Two upright side plates in the front body of an outdoor glass lifter stand 438 mm apart between their inner faces and carry a 2 mm curved hood; this piece spans them under the hood's upper edge and again at its lower edge, holds them parallel, and takes two M6 x 10 hood screws, 60 mm to each side of the middle. At the top, a battery box wall stands 20 mm behind the screw line, and the piece must close the gap to it to keep rain off the electrics; at the bottom, the side plates end 25 mm ahead of the screw line. The hood comes off for service, and 600 pieces are needed a year.

One flat bar-shaped plate can do both jobs, so I make it symmetrical about the screw line. Half its width must be 20 mm to meet the box wall, which gives 40 mm overall and leaves 5 mm to the side plates' front edge at the lower place. The length is 438 mm, so both ends butt against the side plates for welding. At the top, the rear edge is also seam-welded to the box wall along its whole length, as an edge that only touches the wall would let rain through.

The hood screws pass 2 mm of sheet and reach 8 mm further. An 8 mm plate uses all of that and gives M6 eight turns of thread, so no separate nuts are needed behind it. S355 plate is laser cut, then the two threads are drilled and tapped in a jig and masked before coating.

CAD program (FreeCAD, mm):

```python
"""Hood tie."""

import FreeCAD as App
import Part
from FreeCAD import Vector

BOTH = (-1, 1)  # right, left
SIDE_X, SIDE_T = 219, 8
HOOD_SCREW_X = 60
TIE_W = 40


def flat_plate(plate, *drilled):
    """A cut plate with holes: each entry of drilled is (diameter, centre, centre, ...)."""
    for d, *centres in drilled:
        for x, y in centres:
            plate = plate.cut(Part.makeCylinder(d / 2, 61, Vector(x, y, -1)))
    return plate


result = flat_plate(
    Part.makeBox(2 * SIDE_X, TIE_W, SIDE_T, Vector(-SIDE_X, -TIE_W / 2, 0)),
    (6, *[(s * HOOD_SCREW_X, 0) for s in BOTH]),
)
Part.show(result)
```
